Close both ends of a magnet rotor and give the balancer somewhere to correct it.

- The core is 31 mm long, with a 22 mm bore; it is pressed with these parts on a knurled shaft.
- Surface magnets reach 44 mm diameter. A glass bandage, 44.6 mm outside, holds them and must not be scraped when the stator slides over.
- The stator's bore is 46 mm. The rotor magnets' pull makes contact likely during assembly, so the stator rides down a guided slide, with the shaft between centres.
- Two 3 mm spring pins pass through core and plates, 15 mm from the axis on opposite sides.
- The nearer of the two fixed bearing hubs stands 2.7 mm from the core's end.
- Balance is corrected by adding weight; nothing may be drilled out of core or magnets.
- The part must not lead flux from one magnet to the next.
- 6,000 rpm; 10,000 parts a year.

Steel would short-circuit the magnets at their ends, so the plate is aluminium: 5052-H32 sheet, 2 mm thick, stamped and tumbled. That leaves 0.7 mm to the nearer bearing hub.

At 45 mm across, its rim stands 0.2 mm above the bandage and 0.5 mm inside the stator's bore. If the stator touches during assembly while square to the shaft, it meets the smooth rim and not the glass fibres. Only the rim that enters first is ever inside the bore, so a tilt of 0.2 mm over the core's 31 mm, about 0.37°, would still bring the stator's edge onto the bandage. The guided slide must hold it straighter than that.

Eight holes of 5 mm on a 17 mm radius take balancing putty. They lie far out, where little weight does much, and leave 3 mm of metal to the rim. Starting half a step from the pins, they keep 2.5 mm from the pin holes.

The 22 mm bore is pressed on the knurl like the core, and two 3 mm holes let the pins tie plates and sheets into one pack before pressing.

The part in CadQuery (millimetres):

```python
"""Rotor end plate."""

import cadquery as cq

CORE_BORE = 22
END_PLATE_D, END_PLATE_T = 45, 2  # the rims stand over the bandage, and guard it on its way into the stator
BALANCE_HOLES, BALANCE_D, BALANCE_R = 8, 5, 17  # each holds 39 mm3 of balancing putty: 1.3 g mm at 2 g/cm3
ROTOR_PIN_D = 3
ROTOR_PIN_R = 15
ROTOR_PIN_PLACES = [(ROTOR_PIN_R, 0), (-ROTOR_PIN_R, 0)]

plate = (
    cq.Workplane("XY")
    .circle(END_PLATE_D / 2)
    .circle(CORE_BORE / 2)
    .extrude(END_PLATE_T)
)
pin_holes = (
    cq.Workplane("XY")
    .pushPoints(ROTOR_PIN_PLACES)
    .circle(ROTOR_PIN_D / 2)
    .extrude(END_PLATE_T)
)
balance_holes = (
    cq.Workplane("XY")
    .polarArray(BALANCE_R, 180 / BALANCE_HOLES, 360, BALANCE_HOLES)
    .circle(BALANCE_D / 2)
    .extrude(END_PLATE_T)
)

result = plate.cut(pin_holes).cut(balance_holes)
```
